- Right half of a walking toy's body. It holds the clockwork and guides two legs. 200,000 a year.
- Datum: winding stem axis, x to the tail, y to the right, z up. The left half meets it at y = 0, with a 1.4 mm dowel, 1.8 mm long, at (x, z) = (−6, 19.3).
- Clockwork case: y to 9.8, z 23.5 to 34.6, x −14.5 to 23.5 but only from −12.2 below z 29.3, with a foot down to z 21 under the stem. A tab 12.75 mm long about x = 4.35, z 28.35 to 29.3, reaches y = 10.7 and places the case along x. Its knob may be pulled or hit.
- Two cams for head and tail, pressed on spindles above the case at x = −7.6 and 16.6, reach z 35.9 and must stay on.
- A back cover rests on top, its underside at z 39.1 at x = −5.5 and z 40.4 at x = 17.8, with a 3.0 mm hole at each. A cap with a 2.95 mm bore is cemented on over each hole.
- Cranks at x = −7.6 and 16.6, z 27.5: flange 8.2 mm across, ending at y = 10.85; drum 6.8 mm, passing out through the flank.
- Each leg has a 2.6 mm wide guide slot 8 mm above its crank, opening at y = 13.0. A rubbing face below the crank lies at y = 12.5.
- Head and tail pivots: x = −19.4 and 28.4, pins 2.2 mm, shoulders z 26.8 to 32.4. The head's tang, 3 mm wide and z 27.6 to 31.9, passes out through the nose and swings 6.2° each way.
- Two 2 × 10 tapping screws from the left, at (x, z) = (−15.5, 26.3) and (12.5, 20.3), tips at y = 5.
- A finger on a foot puts 6.9 N along x on a guide.
- Tools open in one line only.

Everything that works with the legs points sideways, so I mould this half in ABS and draw it along y. The wall is 1.0 mm.

A 2.4 mm peg enters each leg slot by 2.1 mm. Under 6.9 N its root sees about 6 MPa. A pad at its root and another below the crank stand 0.15 mm from the leg, so a foot pressed inward soon finds support on the body.

The crank openings are 7.2 mm at the flank. The 8.2 mm flange cannot pass through them, which keeps a pulled leg from drawing the crank out.

Two notched ribs cradle the case with 0.1 mm play. Cross ribs back it above and below against pulls and blows on the knob. Two more end at z 36.3, 0.4 mm above the cams, which are 1.2 mm thick and so cannot climb off their spindles. Shelves with half-round notches take the pivots, and the left half closes them.

Screw bosses are 4 mm with tapered pilots, 1.5 mm at the bottom and 1.5 mm deeper than the screw tips. Half-posts on the back carry the cover.

The model, in FreeCAD:

```python
"""Right body."""

import math
import FreeCAD as App
import Part
from FreeCAD import Vector

DRAFT = 1
SEAT_DRAFT = 0.6
PLAY = 0.2  # on the diameter of a running fit
END_PLAY = 0.1
DOWEL_PLAY = 0.15
LEAD_IN = 0.3
FLANK = 12.3
SEAM_Z, SEAM_RISE = 38.1, 0.055
# place along x, low edge, high edge, rim, crown, fullness toward the low and the high edge
BODY = (
    (-24.2, 21.9, 34.6, 0, 4.8, 2.3, 2.2),
    (-20.5, 19.8, 36.6, 0, 8.3, 2.6, 2.6),
    (-16.5, 17.7, 37.1, 0, 10.8, 3, 3.7),
    (-12, 16.1, 37.4, 0, 12, 3.3, 5.5),
    (-6, 15.2, 37.7, 0, FLANK, 3.5, 12),
    (2, 15, 38.2, 0, FLANK, 3.6, 14),
    (12, 16.7, 38.7, 0, FLANK, 3.8, 14),
    (21, 19.8, 39.2, 0, 12.1, 3.9, 10),
    (27, 22, 38.6, 0, 9.8, 3.1, 4),
    (33, 23.7, 35.8, 0, 5.8, 2.5, 2.6),
)
WALL = 1
STEP = 2  # between sections
PEAK = 0.6  # where the crown lies between the edges
NOSE_X, RUMP_X = -22.7, 32
NECK_SLANT = 8
CRANK_X, CRANK_Z = (-7.6, 16.6), 27.5
GUIDE = 8
LEG_Y = 12.9
BOSS_FACE = 0.1
PEG_D, PEG_Y, PAD_W = 2.4, 15.1, 4.2
RUB_GAP = 0.15
LOW_PAD_W, LOW_PAD_Y, LOW_PAD_Z = 2, 12.35, 20.6
CRANK_D = 6.8
CRANK_Y = 9.9
FLANGE_D, FLANGE_AT, FLANGE_GAP = 8.2, (0.15, 0.95), 0.25
CAP_SEATS = ((-5.5, 40.2), (17.8, 41.5))  # x of each post, and the top of the cover's floor there
CAP_HUB_D = 4.8
POST_D, POST_H = 2.8, 2.8
FLOOR = 1.1
STEM_D = 2
STEP_Z = 21
KNOB_Z = 48.8
SCREWS = ((-15.5, 26.3), (12.5, 20.3))
SCREW_L = 10
SCREW_SEAT = 5
PILOT_D = 1.6
BOSS_D = 4
DOWEL_D, DOWEL_L, DOWEL_BOSS_D = 1.4, 1.8, 3.2
BODY_DOWELS = ((-6, 19.3),)
CASE_Y = 9.8
TRAY_Z = 23.5
LID_Z = 34.6
RIB_X, RIB_Y, RIB_T = (-2.6, 11.3), 7.6, 1
CASE_PLAY, RIB_LEAD_IN = 0.1, 0.5  # on each side of the case
PIVOT_X = (-19.4, 28.4)
KEEPER_Z = 36.3
LEVER_Z = 28.6
TANG_W = 3
TRUNNION_D = 2.2
SHOULDER_Z = (26.8, 32.4)
SHELF_T = 1.2
TANG_WINDOW_Z = (SHOULDER_Z[0] + 0.2, SHOULDER_Z[1] + 0.05)


def between(rows, x):
    """The row at x, on curves that pass through the given rows and never overshoot them."""
    k = min(max(sum(r[0] <= x for r in rows) - 1, 0), len(rows) - 2)
    h = rows[k + 1][0] - rows[k][0]
    t, row = (x - rows[k][0]) / h, []
    for i in range(1, len(rows[0])):
        rates = [(b[i] - a[i]) / (b[0] - a[0]) for a, b in zip(rows, rows[1:])]
        slopes = [rates[0], *(2 * p * q / (p + q) if p * q > 0 else 0 for p, q in zip(rates, rates[1:])), rates[-1]]
        row.append((1 + 2 * t) * (1 - t) ** 2 * rows[k][i] + t * (1 - t) ** 2 * h * slopes[k] + t * t * (3 - 2 * t) * rows[k + 1][i] + t * t * (t - 1) * h * slopes[k + 1])
    return row


def profile(x, inset=0):
    """Low edge, high edge, rim, crown and fullness at x, moved in by inset. A room reaches past the rim."""
    row, ahead = between(BODY, x), between(BODY, x + 0.1)
    low, high, rim, crown = (row[i] + way * inset * math.hypot(1, (ahead[i] - row[i]) / 0.1) for i, way in enumerate((1, -1, 0, -1)))
    if inset:
        rim -= 0.3
    return low, high, rim, crown, row[4], row[5]


def spaced(points, count, bends=0):
    """Places along a run of points at even steps; with bends, closer where it turns."""
    legs = [[v - u for u, v in zip(a, b)] for a, b in zip(points, points[1:])]
    turns = [0, *(abs(math.atan2(a[0] * b[1] - a[1] * b[0], a[0] * b[0] + a[1] * b[1])) for a, b in zip(legs, legs[1:]))]
    run = [0]
    for leg, turn in zip(legs, turns):
        run.append(run[-1] + math.hypot(*leg) + bends * turn)
    places = []
    for k in range(count + 1):
        s = run[-1] * k / count
        i = min(sum(r <= s for r in run), len(legs)) - 1
        places.append([u + d * (s - run[i]) / (run[i + 1] - run[i]) for u, d in zip(points[i], legs[i])])
    return places


def section(x, inset=0):
    """Points from the low edge over the crown to the high edge; both sides lean in by the draft."""
    low, high, rim, crown, *fullness = profile(x, inset)
    middle, rise, sides = low + PEAK * (high - low), crown - rim, []
    for i, (edge, full) in enumerate(zip((low, high), fullness)):
        steep = min(math.hypot(1, (profile(x + 0.002, inset)[i] - edge) / 0.002), 4)
        lean = math.copysign(math.tan(math.radians(DRAFT * 1.2)) * steep * rise, edge - middle)
        side = []
        for k in range(121):
            c, s = math.cos(k * math.pi / 240), math.sin(k * math.pi / 240)
            size = (abs(c) ** full + s**full) ** (1 / full)
            out, up = c / size, s / size
            side.append((middle + (edge - middle - lean * up) * out, up * rise))
        sides.append(spaced(side, 11, rise / 2))
    return [Vector(x, -(rim + up), across) for across, up in sides[0] + sides[1][-2::-1]]


def stations(inset=0):
    """Where the sections stand: at even steps along the outline."""
    first, last = BODY[0][0] - 0.3 * inset, BODY[-1][0] + 0.3 * inset
    fine = [first + (last - first) * (1 - math.cos(k * math.pi / 200)) / 2 for k in range(201)]
    edges = [(x, *(v / 1.5 for v in profile(x, inset)[:2])) for x in fine]
    return [p[0] for p in spaced(edges, round(sum(map(math.dist, edges, edges[1:])) / STEP))]


def lofted(inset=0):
    """The solid half; with inset, the room inside it."""
    wires = []
    for x in stations(inset):
        points = section(x, inset)
        curve = Part.BSplineCurve()
        curve.interpolate(Points=points, Parameters=[float(k) for k in range(len(points))])
        wires.append(Part.Wire([curve.toShape(), Part.makeLine(points[-1], points[0])]))
    return Part.makeLoft(wires, True, False, False, 8)


def rod(at, start, end, d, draft=DRAFT):
    """A round boss or hole across the toy, d at y = start and wider toward y = end."""
    length = abs(end - start)
    cone = Part.makeCone(d / 2, d / 2 + length * math.tan(math.radians(draft)), length)
    x_dir, z_dir = Vector(0.6, 0, 0.8), Vector(0, math.copysign(1, end - start), 0)
    cone.Placement = App.Placement(Vector(at[0], start, at[1]), App.Rotation(x_dir, z_dir.cross(x_dir), z_dir, "ZXY"))
    return cone


def slab(xs, zs, start, end, draft=DRAFT):
    """A rib or window across the toy, of these sizes at y = start and larger toward y = end."""
    grow = abs(end - start) * math.tan(math.radians(draft))
    wires = []
    for y, g in ((start, 0), (end, grow)):
        corners = [Vector(xs[0] - g, y, zs[0] - g), Vector(xs[1] + g, y, zs[0] - g), Vector(xs[1] + g, y, zs[1] + g), Vector(xs[0] - g, y, zs[1] + g)]
        wires.append(Part.makePolygon(corners + corners[:1]))
    return Part.makeLoft(wires, True, True)


def dowel_hole(at, play):
    """The hole for the left half's dowel, drawn at -y before this half is mirrored."""
    return rod(at, -DOWEL_L - 0.4, 1, DOWEL_D + play, SEAT_DRAFT)


def upright(at, zs, d):
    cylinder = Part.makeCylinder(d / 2, zs[1] - zs[0])
    cylinder.Placement = App.Placement(Vector(at[0], at[1], zs[0]), App.Rotation(Vector(0, 0, 1), 90))
    return cylinder


def half_space(point, normal):
    """A block that fills the side of a plane its normal points to."""
    block = Part.makeBox(200, 200, 200, Vector(-100, -100, 0))
    block.Placement = App.Placement(point, App.Rotation(Vector(0, 0, 1), normal))
    return block


NOSE_POINT = Vector(NOSE_X, 0, LEVER_Z)
NOSE_NORMAL = Vector(1, 0.03, -math.tan(math.radians(NECK_SLANT))).normalize()
RUMP_POINT = Vector(RUMP_X, 0, 0)
RUMP_NORMAL = Vector(-1, 0.03, 0).normalize()


def half_post(x, floor):
    """Half of a cap's post, on the shoulder that carries the cover; the cap ties both halves together."""
    foot, seat, top, r = SEAM_Z + SEAM_RISE * x - WALL / 2, floor - FLOOR, floor + POST_H, POST_D / 2
    outline = [(0, foot), (CAP_HUB_D / 2, foot), (CAP_HUB_D / 2, seat), (r, seat), (r, top - LEAD_IN), (r - LEAD_IN, top), (0, top), (0, foot)]
    face = Part.Face(Part.makePolygon([Vector(x + u, 0, z) for u, z in outline]))
    return face.revolve(Vector(x, 0, 0), Vector(0, 0, -1), 180).removeSplitter()


def motor_notch(x):
    """The room for the motor case in a rib, with a lead-in at its mouth."""
    low, high, back, mouth = TRAY_Z - CASE_PLAY, LID_Z + CASE_PLAY, -CASE_Y - CASE_PLAY, -RIB_Y - RIB_LEAD_IN
    draft = (mouth - back) * math.tan(math.radians(DRAFT))
    outline = [(back, low), (mouth, low - draft), (mouth + 1, low - 1), (mouth + 1, high + 1), (mouth, high + draft), (back, high), (back, low)]
    face = Part.Face(Part.makePolygon([Vector(x - RIB_T, y, z) for y, z in outline]))
    return face.extrude(Vector(2 * RIB_T, 0, 0))


def cross_rib(x, zs):
    """A rib of a body half, from its wall to the seam."""
    return slab((x - RIB_T / 2, x + RIB_T / 2), zs, 0.5, -FLANK, SEAT_DRAFT)


def body_shell():
    """What both body halves share: shell, motor ribs, pivot shelves, posts, rubbing pads and guide pegs."""
    room = lofted(WALL).common(half_space(NOSE_POINT + NOSE_NORMAL * WALL, NOSE_NORMAL))
    for x in RIB_X:  # ribs that cradle the motor
        rib = slab((x - RIB_T / 2, x + RIB_T / 2), (TRAY_Z - 8, SEAM_Z + 2), -RIB_Y, -FLANK)
        room = room.cut(rib.cut(motor_notch(x)))
    for xs in ((NOSE_X - 1, PIVOT_X[0] + 1.9), (PIVOT_X[1] - 1.9, PIVOT_X[1] + 1.9)):  # pivot shelves
        for z in (SHOULDER_Z[0] - END_PLAY - SHELF_T, SHOULDER_Z[1] + END_PLAY):
            room = room.cut(slab(xs, (z, z + SHELF_T), 0.5, -FLANK, SEAT_DRAFT))
    for x in CRANK_X:  # these keep the cams on their flats
        room = room.cut(cross_rib(x, (KEEPER_Z, SEAM_Z + 2)))
    room = room.cut(cross_rib(STEM_D, (LID_Z + 2 * CASE_PLAY, SEAM_Z + 2)))  # backs the lid against a pull on the knob
    room = room.cut(cross_rib(0, (TRAY_Z - 10, STEP_Z - 2 * CASE_PLAY)))  # backs the tray against a blow on it
    for at in SCREWS:
        room = room.cut(rod(at, 0.5, -FLANK, BOSS_D))
    x, z = SCREWS[1]  # a web ties the rear boss to the belly
    room = room.cut(slab((x - 1.6, x + 1.6), (z - BOSS_D - 1, z), 0.5, -FLANK))
    for at in BODY_DOWELS:
        room = room.cut(rod(at, 0.5, -FLANK, DOWEL_BOSS_D))

    shell = lofted().common(half_space(NOSE_POINT, NOSE_NORMAL))
    shell = shell.common(half_space(RUMP_POINT, RUMP_NORMAL))
    for x in CRANK_X:  # a pad under each crank takes the push of a foot that is pressed inward
        shell = shell.fuse(slab((x - LOW_PAD_W / 2, x + LOW_PAD_W / 2), (LOW_PAD_Z, CRANK_Z), -LOW_PAD_Y, 3 - FLANK))
    shell = shell.cut(room)
    for x, floor in CAP_SEATS:
        shell = shell.fuse(half_post(x, floor))
    for x in CRANK_X:
        shell = shell.fuse(rod((x, CRANK_Z + GUIDE), -PEG_Y, 1 - FLANK, PEG_D - 0.05, SEAT_DRAFT))
        shell = shell.fuse(slab((x - PAD_W / 2, x + PAD_W / 2), (CRANK_Z + GUIDE - 2, CRANK_Z + GUIDE + 0.5), RUB_GAP - LEG_Y - BOSS_FACE, WALL / 2 - FLANK))  # a pad at the peg's root
        shell = shell.cut(rod((x, CRANK_Z), 2 - FLANK, -FLANK - 1, CRANK_D + 2 * PLAY))
        shell = shell.cut(rod((x, CRANK_Z), -CRANK_Y - FLANGE_AT[1] - FLANGE_GAP, 3 - FLANK, FLANGE_D + 2 * PLAY))  # the crank's flange lies behind this seat
    shell = shell.cut(upright((0, 0), (LID_Z, KNOB_Z), STEM_D + 0.6))
    for x in PIVOT_X:
        shell = shell.cut(upright((x, 0), (SHOULDER_Z[0] - 1.6, SHOULDER_Z[1] + 1.6), TRUNNION_D + PLAY))
    return shell.cut(slab((NOSE_X - 1, NOSE_X + 2.4), TANG_WINDOW_Z, -TANG_W / 2 - 0.7, 1))


body = body_shell()
for at in SCREWS:
    body = body.cut(rod(at, SCREW_SEAT - SCREW_L - 1.5, 1, PILOT_D - 0.1, SEAT_DRAFT))
for at in BODY_DOWELS:
    body = body.cut(dowel_hole(at, DOWEL_PLAY))

result = body.mirror(Vector(0, 0, 0), Vector(0, 1, 0))
Part.show(result)
```
